Riders in a robot-borne seat are swung and tipped at up to 2 g, and need something soft behind the head.

Take the restraint's hinge axis as origin, x forward, z up, y across from the seat's middle.
- A steel stay stands behind the head: 76 mm wide, 9.5 mm thick, front face at x = 38, top at z = 140, with rounded corners.
- The hinge shaft, 51 mm in diameter, turns at the origin and must not be touched.
- The backrest ends at z = -85.
- The restraint's shoulder pads swing past at y = ±104.
- The head presses with about 120 N from any side, and must never feel the steel.
- Surfaces are wiped down daily.

Two seats per ride make 50 a year.

Soft inside and wipeable outside points to integral-skin foam, moulded in one piece with no cover to sew.

The pad is 192 mm wide, which leaves 8 mm on each side for the shoulder pads to swing past. It runs from z = -60 to 190. In front of the stay there are 61 mm of foam at the foot and about 90 mm higher up, and 49 mm lie above the stay's top.

Below z = 45 the pad stays wholly in front of the stay, so the hinge shaft turns freely. Above that it wraps round behind as well, and steel is covered from every side.

It is pushed down over the stay into a slot that narrows toward the top: the foam just meets the steel there, and glue holds it. All outer edges are broadly eased.

The part in CadQuery (millimetres):

```python
"""Headrest. The hinge axis, the brief's origin, lies at x = 57.15, z = 650 here."""

import cadquery as cq

FLANGE_PLATE = 19.05
BEAM = 76.2
FRAME_FRONT = FLANGE_PLATE + BEAM
RIB_PLATE = 9.53
HEADREST = [(97, 590, 30), (158, 590, 30), (188, 760, 200), (180, 840, 45), (-20, 840, 70), (-20, 695, 36), (97, 695, 16)]
HEADREST_HALF, HEADREST_EDGE, HEAD_STAY = 96, 26, (38, 790, 20)  # the stay's half width, top and corner


def soften(piece, radius):
    """Eases a pad's edges toward a radius, by a chamfer whose own edges are chamfered again."""
    piece = piece.faces("<Y or >Y").edges().chamfer(0.586 * radius)
    return piece.edges().filter(lambda e: abs(e.startPoint().y - e.endPoint().y) < 0.01).chamfer(0.215 * radius)


POCKET_HALF = RIB_PLATE / 2 + 0.8


def stay_pocket():
    """The drafted slot by which a pad is pushed over a steel plate; it narrows to about the plate's thickness at the top."""
    middle = FRAME_FRONT - RIB_PLATE / 2
    start, end = HEADREST[-1][1] - 20, HEAD_STAY[1] + 1
    return (
        cq.Workplane("XY", origin=(middle, 0, start))
        .rect(2 * (POCKET_HALF + 0.2), 2 * (HEAD_STAY[0] + 2))
        .extrude(end - start, taper=0.5)
    )


cushion = cq.Workplane("XZ").polyline([(x, z) for x, z, _ in HEADREST]).close().extrude(HEADREST_HALF, both=True)
for x, z, radius in HEADREST:
    cushion = cushion.edges(cq.selectors.NearestToPointSelector((x, 0, z))).fillet(radius)
cushion = soften(cushion, HEADREST_EDGE)

result = cushion.cut(stay_pocket())
```
